The camera of a racing quadcopter sits at the front of the body, where it takes knocks. Design its holder, which must also shield it.

Two knurled standoffs, 5 mm across and 25 mm tall, stand between a lower and an upper plate at the front of the frame. The datum is midway between them on the lower plate, x forward; their axes are at y = ±10.75. The upper plate's front edge is notched for the lens: it lies at x = 3.3 in the middle and runs forward to about 7 near y = ±8.5. The holder has to stay on them without screws of its own, and goes on from above before the upper plate does.

The camera has a 14 mm square body, a lens barrel just under 12 mm, and an M2 thread in each side, 2.5 mm behind the body's front face. It looks forward and 45 degrees up. Its lead leaves at the back, toward the boards. Expect grass, gravel and steady vibration. 400 a year.

Something that grips, shields and takes knocks should be elastic, so the pod is of TPU 95A. Its collars stand upright while the lens axis lies at 45 degrees, so a print would have some stretched wall across its layers. I mould it.

Four collars, 5.2 mm high, sit at the standoffs' ends. Their bore is 4.75 mm on a 5 mm knurl, so they hold by stretch. A lead-in at the bottom starts the lower two; the upper two start on the standoffs' chamfered ends, which are 4.7 mm across. Between the collars the standoffs lie bare.

The lens looks through a 12 mm bore in a round-lipped hood. The lip rises to 26.7 mm, past the upper plate's underside, and stands in that plate's notch with over 1 mm to spare. The camera's seat starts 9 mm behind the mouth, so a lens that stands up to 9 mm out of the body stays inside the hood. The seat is 13.6 mm square and closed on four sides, and stretches over the 14 mm body. A 2.2 mm hole in each cheek takes an M2 screw, which locks the camera. The back is open for loading and for the lead.

CAD program (build123d, mm):

```python
"""Camera pod."""

import math
from build123d import *

STANDOFF_L = 25
POST_Y = 10.75
M2_CLEAR = 2.2
STANDOFF_D = 5
COLLAR_D, COLLAR_EDGE = 8.2, 0.5
COLLAR_BORE, LEAD_IN = STANDOFF_D - 0.25, 0.4  # grips the knurl
POD_COLLAR_H = 5.2
CAMERA_TILT = 45
LENS_X, LENS_Z = 12.8, 21.5
LENS_D, HOOD_D, HOOD_ROOT_D, HOOD_L = 12, 15.8, 17.4, 11
LIP_OUTER_R, LIP_INNER_R = 1, 0.6
CAMERA_W, CAMERA_GRIP, CAMERA_R = 14, 0.4, 1.5  # the seat stretches over a 14 mm nano camera
SEAT_START, SEAT_END, SLEEVE_WALL = 9, 17, 1.3  # behind the mouth; the seat is closed all round
CAMERA_SCREW_AT = 11.5  # behind the mouth: an M2 x 5 goes through each cheek into the camera's side
WEB_REAR, WEB_FRONT, WEB_BLEND = 1.2, 4, 2
POST_ROOM = 0.5  # between a bare standoff and the web; the sleeve's cheek passes it by 0.15, until the camera stretches it
SKIRT_ROWS = [(4, 7.4, 7.5, 2), (8.5, 8.8, 9.5, 2.5), (13, 10.3, 9.7, 3.1), (17.5, 12.2, 9.4, 4), (22, 13.8, 9.1, 5), (27, 14.3, 9, 5)]
UP = (Align.CENTER, Align.CENTER, Align.MIN)
LENS = Plane((LENS_X, 0, LENS_Z), x_dir=(0, 1, 0), z_dir=Vector(1, 0, 0).rotate(Axis.Y, -CAMERA_TILT))


def both_sides(half):
    """A whole outline from the corners of its left half."""
    return half + [(x, -y, r) for x, y, r in reversed(half) if y]


def four_ways(quarter):
    """A whole outline from the corners of its front left quarter."""
    return both_sides(fore_and_aft(quarter))


def fore_and_aft(half):
    """A whole outline from the corners of its front half."""
    return half + [(-x, y, r) for x, y, r in reversed(half)]


def rounded(corners):
    """A polygon with each corner (x, y, radius) rounded."""
    with BuildSketch(mode=Mode.PRIVATE) as outline:
        with BuildLine():
            FilletPolyline([(x, y) for x, y, _ in corners], radius=[r for _, _, r in corners], close=True)
        make_face()
    face = outline.face()
    return face if face.normal_at().Z > 0 else -face


def oval(half_w, half_h, fullness):
    """A face between an ellipse (fullness 2) and a rectangle."""
    turns = [math.radians(a) for a in range(90, 450, 15)]
    radii = [(abs(math.cos(t)) ** fullness + abs(math.sin(t)) ** fullness) ** (-1 / fullness) for t in turns]
    points = [Vector(half_w * r * math.cos(t), half_h * r * math.sin(t)) for t, r in zip(turns, radii)]
    return Face(Wire([Edge.make_spline(points, periodic=True, parameters=list(range(len(points) + 1)))]))


def lengthwise(plane):
    """The sketch plane for a revolve about this plane's normal."""
    return Plane(plane.origin, x_dir=plane.x_dir, z_dir=-plane.y_dir)


def collar(height):
    """A collar before its bore."""
    with BuildPart(mode=Mode.PRIVATE) as ring:
        Cylinder(COLLAR_D / 2, height, align=UP)
        fillet(ring.edges().filter_by(GeomType.CIRCLE), COLLAR_EDGE)
    return ring.part


def collar_bore(height):
    """The bore for a standoff, with a lead-in below."""
    r = COLLAR_BORE / 2
    with BuildPart(mode=Mode.PRIVATE) as bore:
        with BuildSketch(Plane.XZ):
            Polygon((0, 0), (r + LEAD_IN, 0), (r, LEAD_IN), (r, height), (0, height), align=None)
        revolve(axis=Axis.Z)
    return bore.part


def camera_seat(wall):
    """The seat's section, grown by this wall."""
    half = (CAMERA_W - CAMERA_GRIP) / 2 + wall
    return rounded(four_ways([(half, half, CAMERA_R + wall)]))


lens_axis = Axis(LENS.origin, LENS.z_dir)
with BuildPart() as pod:
    # Skirt round the camera, blended into the web between the standoffs
    skirt = loft([LENS.offset(-depth) * oval(*size) for depth, *size in SKIRT_ROWS])
    with Locations(((WEB_REAR + WEB_FRONT) / 2, 0)):
        Box(WEB_FRONT - WEB_REAR, 3 * STANDOFF_L, 3 * STANDOFF_L)
    fillet(pod.faces().filter_by(Axis.X).sort_by(Axis.X)[-1].inner_wires()[0].edges(), WEB_BLEND)
    # The web ends at the standoffs' middles; the skirt runs on into the lower collars
    Box(2 * STANDOFF_L, 2 * POST_Y, STANDOFF_L, align=UP, mode=Mode.INTERSECT)
    for side in (1, -1):
        add(skirt & Pos(0, side * 2 * POST_Y) * Box(2 * STANDOFF_L, 2 * POST_Y, STANDOFF_L, align=UP, mode=Mode.PRIVATE))
    # Lens hood with a round lip
    with BuildSketch(lengthwise(LENS)) as hood:
        Polygon((0, 0), (0, -HOOD_L), (HOOD_ROOT_D / 2, -HOOD_L), (HOOD_D / 2, 0), align=None)
        fillet(hood.vertices().group_by(Axis.Y)[-1].sort_by(Axis.X)[-1], LIP_OUTER_R)
    revolve(axis=lens_axis)
    split(bisect_by=Plane.YZ.offset(WEB_REAR))
    # The standoffs lie bare between the collars
    with BuildSketch(Plane.XY.offset(POD_COLLAR_H)):
        with Locations([(0, side * (POST_Y + STANDOFF_D / 2)) for side in (1, -1)]):
            SlotCenterToCenter(STANDOFF_D, STANDOFF_D + 2 * POST_ROOM, rotation=90)
    extrude(amount=STANDOFF_L - 2 * POD_COLLAR_H, mode=Mode.SUBTRACT)
    with Locations([(0, y, z) for y in (POST_Y, -POST_Y) for z in (0, STANDOFF_L - POD_COLLAR_H)]):
        add(collar(POD_COLLAR_H))
    # A sleeve behind the web gives the seat its roof and whole cheeks
    with BuildPart():
        extrude(LENS * camera_seat(SLEEVE_WALL), -SEAT_END)
        split(bisect_by=Plane.YZ.offset((WEB_REAR + WEB_FRONT) / 2), keep=Keep.BOTTOM)
    # The lens passes the bore, the seat grips the camera's body, and its two screws lock it
    with BuildSketch(LENS):
        Circle(LENS_D / 2)
    extrude(amount=-SEAT_END, mode=Mode.SUBTRACT)
    extrude(LENS.offset(-SEAT_START) * camera_seat(0), -STANDOFF_L, mode=Mode.SUBTRACT)
    fillet(pod.faces().filter_by(LENS).sort_by(lens_axis)[-1].inner_wires()[0].edges(), LIP_INNER_R)
    with Locations(Plane(LENS.offset(-CAMERA_SCREW_AT).origin, z_dir=(0, 1, 0))):
        Cylinder(M2_CLEAR / 2, 2 * POST_Y, mode=Mode.SUBTRACT)
    with Locations((0, POST_Y), (0, -POST_Y)):
        add(collar_bore(STANDOFF_L), mode=Mode.SUBTRACT)

result = pod.part
```
